This arm links the body of a toy car to its front and rear arms, one on each side; 80,000 a year. It has three joint centres in a line, at -40, 0 and +40 mm.

At each centre, a separate plug piece is joined to the inboard face for good. Its cup is 14.6 mm across and 3.8 mm high, with two opposite notches 1.3 mm deep, 2.24 mm wide at the rim and tapering by 10 degrees a side to 1.78 mm at the floor, which must set its angle. From outboard, the next arm's plug comes in: 11.2 mm across, with six round keys of 1.22 mm radius centred 5 mm from the axis, in two opposite groups of three at 30 degrees. Two sprung beads catch 3.3 mm behind that arm's face, which stands 0.1 mm off yours. It must go in at any of twelve angles.

The joints are 7 mm thick from face to face. A child may pull an end joint sideways with 25 N while holding the middle. Indoor use, with drops.

The hard case is the sideways pull: 25 N acting 31.7 mm from the edge of the middle eye, or 790 N mm. I make the arm a 6 mm deep frame with a 1.4 mm flange along each edge. The two flanges give a section modulus of about 16 mm³, so the stress is just under 50 MPa, below the yield of polycarbonate at about 60. PC also takes the drops.

Each eye is 16.6 mm across and 7 mm thick. Its outboard half is a socket with a lip 3.2 mm deep and twelve scallops, one for each angle. Its inboard half is a seat 3.8 mm deep for the plug's cup, and two lugs in it fit the notches. The beads spring out behind the lip, inside the cup.

Between the eyes the arm is open, with a 1.5 mm ledge inside the flanges and curved cross ribs of 1.4 mm. The mould parts in the middle of the 1.8 mm web, and draft runs both ways from there. One half forms the seats, the other the scallops, so no slides are needed.

The part in FreeCAD (millimetres):

```python
"""Long arm."""

import math
import FreeCAD as App
import Part
from FreeCAD import Vector

DRAFT = 0.6
PLAY = 0.1
EYE_R, EYE_THICK = 8.3, 7
PEG_R = 5.6
PEG_BORE_R = 4.4
SCALLOPS, SCALLOP_R, SCALLOP_AT, MOUTH_R, MOUTH_AT, MOUTH_DRAFT = 12, 1.25, 5, 2.4, 4.45, 14
RAMP = 30
RAMP_HALF = 1.7
INDEX = 360 / SCALLOPS
SCALLOP_TURNS = tuple(k * INDEX for k in range(SCALLOPS))
LIP_R, LIP = PEG_R + PLAY, 3.2
CUP_R = 7.3
CUP_BORE_R = 6.25
CUP_HEIGHT = EYE_THICK - LIP
LUG_WIDTH, LUG_HEIGHT, LUG_DRAFT = 2.2, 1.2, 10  # two lugs in each seat clock the peg for welding
LONG_HALF, LONG_TIP_R, LONG_HEEL_R = 40, 6.5, 12
LONG_RIBS = ((-LONG_HALF, 21), (LONG_HALF, 22.5))  # curved cross ribs: centre, radius
ARM_THICK, ARM_WEB, ARM_FLANGE, ARM_LEDGE = 6, 1.8, 1.4, 1.5


def sin(degrees):
    return math.sin(math.radians(degrees))


def cos(degrees):
    return math.cos(math.radians(degrees))


def slab(width, length, x):
    u, v = width / 2, length / 2
    return Part.makePolygon([Vector(x - u, -v, 0), Vector(x + u, -v, 0), Vector(x + u, v, 0), Vector(x - u, v, 0), Vector(x - u, -v, 0)])


def disc(radius, x, start, end, draft=DRAFT):
    """A round boss from one height to another; it narrows on the way by the draft."""
    height = abs(end - start)
    return Part.makeCone(radius, radius - height * math.tan(math.radians(draft)), height, Vector(x, 0, start), Vector(0, 0, end - start))


def raised(outline, start, end, draft=DRAFT):
    """Lofts an outline from one height to another; it narrows on the way by the draft.
    outline(shrink) gives the wire at z = 0, moved inwards by shrink."""
    shrink = abs(end - start) * math.tan(math.radians(draft))
    return Part.makeLoft([outline(0).translated(Vector(0, 0, start)), outline(shrink).translated(Vector(0, 0, end))], True, True)


def gable(half, z, way):
    """A prism along +X across the ring of keys, 2 x half wide at z, whose flanks slope by RAMP to an edge."""
    a, b = Vector(PEG_BORE_R, -half, z), Vector(PEG_BORE_R, half, z)
    c = Vector(PEG_BORE_R, 0, z + way * half / math.tan(math.radians(RAMP)))
    return Part.Face(Part.makePolygon([a, b, c, a])).extrude(Vector(CUP_R - PEG_BORE_R, 0, 0))


def socket_room(depth, turns):
    """Scallops at those turns round a bore that hangs from z = 0. Their mouths are funnels, which meet in a ridge between neighbours."""
    scallop = disc(MOUTH_R, MOUTH_AT, 0, -LIP, MOUTH_DRAFT).common(gable(RAMP_HALF, 0, -1))
    scallop = scallop.fuse(disc(SCALLOP_R, SCALLOP_AT, 0, -depth))
    bore = Part.makeCylinder(LIP_R, depth, Vector(0, 0, -depth))
    return bore.multiFuse([scallop.rotated(Vector(0, 0, 0), Vector(0, 0, 1), turn) for turn in turns]).removeSplitter()


def lugs(inner, outer, x, start, end):
    """The two lugs that clock a peg at x, between those radii."""
    return [
        raised(
            lambda shrink: slab(outer - inner - 2 * shrink, LUG_WIDTH - 2 * shrink, x + side * (inner + outer) / 2),
            start, end, LUG_DRAFT)
        for side in (-1, 1)
    ]


def tapered_bar(x0, r0, x1, r1):
    lean = math.degrees(math.asin((r1 - r0) / (x1 - x0)))
    a, b = Vector(x0 - r0 * sin(lean), r0 * cos(lean), 0), Vector(x1 - r1 * sin(lean), r1 * cos(lean), 0)
    c, d = Vector(a.x, -a.y, 0), Vector(b.x, -b.y, 0)
    edges = [
        Part.LineSegment(b, a),
        Part.Arc(a, Vector(x0 - r0, 0, 0), c),
        Part.LineSegment(c, d),
        Part.Arc(d, Vector(x1 + r1, 0, 0), b),
    ]
    return Part.Wire([edge.toShape() for edge in edges])


def bay(bar, inset, ends, corner, shrink=0):
    """The outline of one bay with rounded corners, moved inwards by shrink.
    Each end is an arc: its centre on the X axis and its signed reach from there."""
    x0, r0, x1, r1 = bar
    lean = math.degrees(math.asin((r1 - r0) / (x1 - x0)))
    along, across = Vector(cos(lean), sin(lean), 0), Vector(-sin(lean), cos(lean), 0)
    radius = corner - shrink
    points = []
    for (x, reach), way in zip(ends, (1, -1)):
        hub = Vector(x, 0, 0)
        rise = r0 - inset + (x - x0) * sin(lean) - corner
        run = math.copysign(math.sqrt((reach + way * corner) ** 2 - rise ** 2), reach)
        centre = hub + along * run + across * rise
        on_end = hub + (centre - hub).normalize() * abs(reach + way * shrink)
        on_flank = centre + across * radius
        middle = centre + (on_end + on_flank - centre * 2).normalize() * radius
        points.append((on_end, middle, on_flank, Vector(x + reach + way * shrink, 0, 0)))
    (a, b, c, left), (f, e, d, right) = points
    a2, b2, c2, d2, e2, f2 = [Vector(p.x, -p.y, 0) for p in (a, b, c, d, e, f)]
    edges = [
        Part.Arc(a, b, c),
        Part.LineSegment(c, d),
        Part.Arc(d, e, f),
        Part.Arc(f, right, f2),
        Part.Arc(f2, e2, d2),
        Part.LineSegment(d2, c2),
        Part.Arc(c2, b2, a2),
        Part.Arc(a2, left, a),
    ]
    return Part.Wire([edge.toShape() for edge in edges])


def bay_ends(inset, rounds, ribs):
    """What is left of a bar between its eyes and curved ribs: the two ends of each bay."""
    more, half = inset - ARM_FLANGE, inset - ARM_FLANGE / 2
    (tip_x, tip_r), (eye_x, eye_r), (heel_x, heel_r) = rounds
    (rib0_x, rib0_r), (rib1_x, rib1_r) = ribs
    return [
        ((tip_x, tip_r + more), (rib0_x, rib0_r - half)),
        ((rib0_x, rib0_r + half), (eye_x, -eye_r - more)),
        ((eye_x, eye_r + more), (rib1_x, -rib1_r - half)),
        ((rib1_x, -rib1_r + half), (heel_x, -heel_r - more)),
    ]


def arm_eyes(arm, eyes):
    seat = CUP_HEIGHT - EYE_THICK / 2
    room = socket_room(LIP, SCALLOP_TURNS)
    for x in eyes:
        arm = arm.cut(room.translated(Vector(x, 0, EYE_THICK / 2)))
        arm = arm.cut(disc(CUP_R + 0.05, x, -EYE_THICK / 2, seat))
        arm = arm.multiFuse(lugs(CUP_BORE_R + PLAY, CUP_R + 0.5, x, seat, seat - LUG_HEIGHT))
    return arm.removeSplitter()


LONG_EYES = (-LONG_HALF, 0, LONG_HALF)

bar = (-LONG_HALF, LONG_TIP_R, LONG_HALF, LONG_HEEL_R)
rounds = ((-LONG_HALF, EYE_R), (0, EYE_R), (LONG_HALF, LONG_HEEL_R))

# upper half
arm = raised(lambda shrink: tapered_bar(-LONG_HALF, LONG_TIP_R - shrink, LONG_HALF, LONG_HEEL_R - shrink), 0, ARM_THICK / 2, 1)
arm = arm.makeFillet(0.5, [e for e in arm.Edges if e.CenterOfMass.z > ARM_THICK / 2 - 0.01])
for ends in bay_ends(ARM_FLANGE, rounds, LONG_RIBS):
    arm = arm.cut(raised(lambda shrink: bay(bar, ARM_FLANGE, ends, 0.6, shrink), ARM_THICK / 2, ARM_WEB / 2, 2))
arm = arm.cut(disc(LONG_HEEL_R - ARM_FLANGE, LONG_HALF, ARM_THICK / 2, ARM_WEB / 2, 2))
arm = arm.multiFuse([disc(EYE_R + 0.05, x, 0, EYE_THICK / 2) for x in LONG_EYES])

# both halves, with the web opened inside its ledges
arm = arm.fuse(arm.mirror(Vector(0, 0, 0), Vector(0, 0, 1))).removeSplitter()
for ends in bay_ends(ARM_FLANGE + ARM_LEDGE, rounds, LONG_RIBS):
    opening = Part.Face(bay(bar, ARM_FLANGE + ARM_LEDGE, ends, 0.8))
    arm = arm.cut(opening.translated(Vector(0, 0, -ARM_WEB / 2)).extrude(Vector(0, 0, ARM_WEB)))

result = arm_eyes(arm, LONG_EYES)
Part.show(result)
```
